Twelve of these coils drive a ten-pole servo motor, 120,000 a year in all. A phase has two parallel paths of two coils in series; with 1 mWb a pole and a winding factor of 0.933 it must give 9.8 Nm at 17.9 A, and its back-EMF must stay under 200 V at 5000 rpm. The coil is wound on a tooth 90 mm long. With its insulation the tooth is 9.5 mm wide, and end saddles rise 4.95 mm above the steel. Cheeks 9.5 mm high bound the coil at 31 and 51.5 mm from the motor's axis; ribs on the inner cheek reach out to 32.7 mm and keep the first turn off the tooth's tip. The neighbouring coil starts at a plane 15° from the tooth's centre, less 0.28 mm for a liner. Both ends must pass a circuit board whose far face lies 13.5 mm behind the stack.

Each series turn gives 1.5 × 5 × 0.933 × 0.001 × √2 = 0.0099 Nm/A and about 3 V at 5000 rpm. The torque needs at least 28 turns a coil, and the voltage allows 33; I take 30.

Enamelled copper wire of 1.4 mm, 1.46 mm over its enamel, carries half the phase current: 8.95 / 1.54 mm² = 5.8 A/mm². It is wound on the tooth in three layers at 1.5 mm pitch. The first starts 33.5 mm from the axis, 0.07 mm clear of the inner cheek's ribs. The upper two keep two pitches further out, since the slot narrows inward: one pitch closer, the third layer would come within 0.12 mm of the middle plane, where the liner needs 0.28 mm.

The step to the next turn is made in the rear corners, so the wires lie straight in the slot. Whole turns bring both ends out at the rear, 14.3 mm beyond the stack, for soldering.

The part in FreeCAD (millimetres):

```python
"""Coil. Starts and ends behind the connection board; z = 0 is the stack's front."""

import math
import FreeCAD as App
import Part
from FreeCAD import Vector

SHEET = 0.5
SHEETS = 180
STACK = SHEET * SHEETS
STACK_Z = 38
STACK_END = STACK_Z + STACK
CAP_H = 9.5
WIRE_OD = 1.46
WIRE_PITCH = 1.5
WIRE_FIRST = (33.5, 5.5)  # along and across the tooth
WIRE_OVER, WIRE_BEND = 2, 3.7  # straight beyond the stack, and the first layer's radius round the saddle
LAYER_ENDS = (0, 11, 2, 11)  # places along the tooth at which the three layers start and turn
GUIDE_Z, GUIDE_T = STACK_END + CAP_H, 2.4
LINK_BOARD_Z = GUIDE_Z + GUIDE_T
LINK_BOARD_T = 1.6
COIL_TAIL = LINK_BOARD_Z + LINK_BOARD_T + 0.8 - STACK_Z


def polar(radius, degrees):
    return radius * math.cos(math.radians(degrees)), radius * math.sin(math.radians(degrees))


def coil_wires():
    """The places (along, across the tooth) of the coil's straight wires, in the order of winding."""
    places = []
    for layer, (first, last) in enumerate(zip(LAYER_ENDS, LAYER_ENDS[1:])):
        step = 1 if last > first else -1
        across = WIRE_FIRST[1] + layer * WIRE_PITCH
        row = [(WIRE_FIRST[0] + k * WIRE_PITCH, side * across) for k in range(first, last + step, step) for side in (-1, 1)]
        places += row[layer > 0:len(row) - (layer < len(LAYER_ENDS) - 2)]
    return places


def end_turn_radius(here, there):
    return WIRE_BEND + (abs(here[1]) + abs(there[1])) / 2 - WIRE_FIRST[1]


def smooth_curve(places, heading, onward):
    """A cubic spline through the places, with these very end tangents over its chord length."""
    knots = [0.0]
    for a, b in zip(places, places[1:]):
        knots.append(knots[-1] + a.distanceToPoint(b))
    first = places[0] + heading * ((knots[1] - knots[0]) / 3)
    last = places[-1] - onward * ((knots[-1] - knots[-2]) / 3)
    poles = [places[0], first] + places[1:-1] + [last, places[-1]]
    mults = [4] + [1] * (len(places) - 2) + [4]
    curve = Part.BSplineCurve()
    curve.buildFromPolesMultsKnots(poles, mults, knots, False, 3)
    # shift the inner poles until the curve meets the places
    for _ in range(100):
        for i in range(1, len(places) - 1):
            curve.setPole(i + 2, curve.getPole(i + 2) + places[i] - curve.value(knots[i]))
    return curve


def wire_corner(start, end, heading, onward, radius):
    """A quarter round; at the rear it also steps half a pitch along the tooth, evenly."""
    centre, step = start + onward * radius, Vector(end.x - start.x, 0, 0)
    places = [centre - onward * polar(radius, a)[0] + heading * polar(radius, a)[1] + step * (a / 90) for a in (0, 10, 27, 45, 63, 80, 90)]
    if start.x == end.x:
        return Part.Arc(start, places[3], end).toShape()
    return smooth_curve(places, heading, onward).toShape()


wires = coil_wires()
path = []
start = Vector(*wires[0], COIL_TAIL)
for k, (here, there) in enumerate(zip(wires, wires[1:])):
    out, z = (Vector(0, 0, 1), STACK + WIRE_OVER) if k % 2 else (Vector(0, 0, -1), -WIRE_OVER)
    up, down, radius = Vector(*here, z), Vector(*there, z), end_turn_radius(here, there)
    across = Vector(0, math.copysign(1, there[1]), 0)
    inward = across * radius + Vector((there[0] - here[0]) / 2, 0, 0)
    crown = up + out * radius + inward, down + out * radius - inward
    path.append(Part.LineSegment(start, up).toShape())
    path.append(wire_corner(up, crown[0], out, across, radius))
    path.append(Part.LineSegment(*crown).toShape())
    path.append(wire_corner(crown[1], down, across, out * -1, radius))
    start = down
path.append(Part.LineSegment(start, Vector(*wires[-1], COIL_TAIL)).toShape())

profile = Part.Wire([Part.makeCircle(WIRE_OD / 2, Vector(*wires[0], COIL_TAIL))])
coil = Part.Wire(path).makePipeShell([profile], True, False)

result = coil
Part.show(result)
```
